Two hooks that lift an empty pallet swing together on one level shaft across a gripper. An air cylinder turns the shaft through a lever.

Positions along the shaft, from its middle:
- Ball-bearing pillow blocks with a 20 mm bore at ±330 mm, held by set screws.
- A hook on each side, clamped by a bush with a 20 mm bore. The bushes reach from 372 to 393 mm.
- The lever, 12 mm thick with a 20 mm bore, at 200 mm on one side. A 6 mm hole crosses its hub at mid thickness.
- Torque from the lever: 52 N m. The cylinder makes it with a push of 480 N, square to the shaft and in line with the lever's 6 mm hole. Each hook carries a quarter of a 25 kg pallet.
- The hooks' toes are 0.6 m below the shaft and should stay within 10 mm of each other under full torque.
- Abrasive dust, at times damp. 120 a year.

All the bores are 20 mm, so a plain bar of that size does the job. It is sawn to 796 mm, which leaves 5 mm beyond each bush, and drilled once: a 6 mm hole, 198 mm from one end, takes a spring pin through the lever.

Torque is no strain: 52 N m gives 33 MPa, and about 44 MPa at the cross hole. The cylinder's push strains the shaft more: 480 N, 130 mm from one bearing and 530 mm from the other, bends it with 50 N m. That is 64 MPa in the full bar and 130 MPa on the section that the cross hole leaves, or about 150 MPa together with the torque. 303 yields at about 240 MPa, so it holds, but the hole's edge is where it would crack first. Twist matters too. The far hook is 580 mm from the lever and the near one 180 mm; with 26 N m each, their angles differ by about 0.5°. That is 5 mm at the toes, half of what is allowed.

I choose stainless steel 303 because bushes and bearings grip the bare surface, where paint or plating would be crushed or worn off. It also drills easily.

The part in FreeCAD (millimetres):

```python
"""Hook shaft, along z from one end: its middle is at z = 398, and the lever's hole at z = 598."""

import FreeCAD as App
import Part
from FreeCAD import Vector

HOOK_T = 15
HOOK_SHAFT = 20
HOOK_Y = {"Hook": 372, "Datum": 392}  # from the shaft's middle to its bushes; "Datum" is a longer shaft, not made here
HOOK_SHAFT_L = {kind: 2 * (y + HOOK_T + 11) for kind, y in HOOK_Y.items()}
RAM_Y = -200
kind = "Hook"

length = HOOK_SHAFT_L[kind]
shaft = Part.makeCylinder(HOOK_SHAFT / 2, length)
hole = Part.makeCylinder(6 / 2, HOOK_SHAFT + 2, Vector(-HOOK_SHAFT / 2 - 1, 0, length / 2 - RAM_Y), Vector(1, 0, 0))

result = shaft.cut(hole)
Part.show(result)
```
